- Holds two brass charging strips on the back of a robot and insulates them from its steel bracket and from each other, at 42 V and 3 A.
- Datum: the centre of the block's mounting face.
- Bracket: flat steel, 3 mm thick, with M4 screws from inside, 38 mm to each side at mid-height. An opening behind the middle, 58 mm wide, gives access to the strips' screws.
- Strips: level, 82 mm long, 10 high and 15 thick, with round ends, 10.5 mm above and below the centre. Their outer faces stand 28 mm from the bracket.
- Each strip is held by two M4 screws from inside, 13 mm to each side.
- The dock presses each strip with 20 N, many times a day.
- 300 a year.

Forty-two volts next to painted steel calls for a solid insulator. Acetal mills cleanly, takes threads and needs no finish. At 300 a year a mould would not pay for so plain a block.

The block is 92 x 36 x 20 mm. Each strip lies in a groove 7 mm deep, 0.2 mm longer and higher than the strip, so the groove and not the screws takes sideways knocks from the dock. The groove's floor is 13 mm thick, which brings the 15 mm strip out to the 28 mm asked for. The strip then stands 8 mm proud of the block, and the dock's contacts reach it first. Between the grooves 10.8 mm of acetal remains.

The strips' screws pass 4.5 mm holes. The block's own M4 threads are blind, 10.5 mm deep, and lie between the grooves, so no live metal meets the bracket's screws.

The model, in OpenSCAD:

```openscad
// Contact block, lying on its mounting face: y is up on the robot, and z points away from the bracket.

$fn = 96;
eps = 0.01;

SIDES = [-1, 1];
CLEAR_M4 = 4.5;  // clearance hole
TAP_DRILL_M4 = 3.3;
BLOCK = [92, 36, 20];
BLOCK_R = 6;
BLOCK_SCREW_Y = 38;
BLOCK_THREAD = 10.5;
BLOCK_DRILL = 12.5;
STRIP = [82, 10, 15];
STRIP_PITCH = 21;
STRIP_SINK = 7;
STRIP_SCREWS = 26;
STRIP_PLAY = 0.2;

module grid(size) {
    for (i = SIDES, k = SIDES)
        translate([i * size[0] / 2, k * size[1] / 2])
            children();
}

module rounded_rectangle(size, r) {
    offset(r = r)
        square([size[0] - 2 * r, size[1] - 2 * r], center = true);
}

module slot(length, width) {
    hull()
        for (s = SIDES)
            translate([s * (length - width) / 2, 0])
                circle(d = width);
}

// A tapped hole below z = 0, with the drill's point.
module blind_thread(d, tap_drill, thread, drill) {
    r = tap_drill / 2;
    rotate_extrude()
        polygon([
            [0, eps], [d / 2, eps], [d / 2, -thread],
            [r, -thread], [r, -drill], [0, -drill - 0.6 * r]
        ]);
}

// insulates the strips
module block() {
    difference() {
        linear_extrude(height = BLOCK[2])
            difference() {
                rounded_rectangle(BLOCK, BLOCK_R);
                grid([STRIP_SCREWS, STRIP_PITCH])
                    circle(d = CLEAR_M4);
            }

        for (s = SIDES)
            translate([0, s * STRIP_PITCH / 2, BLOCK[2] - STRIP_SINK])
                linear_extrude(height = STRIP_SINK + eps)
                    slot(STRIP[0] + STRIP_PLAY, STRIP[1] + STRIP_PLAY);

        for (s = SIDES)
            translate([s * BLOCK_SCREW_Y, 0, 0])
                mirror([0, 0, 1])
                    blind_thread(4, TAP_DRILL_M4, BLOCK_THREAD, BLOCK_DRILL);
    }
}

block();
```
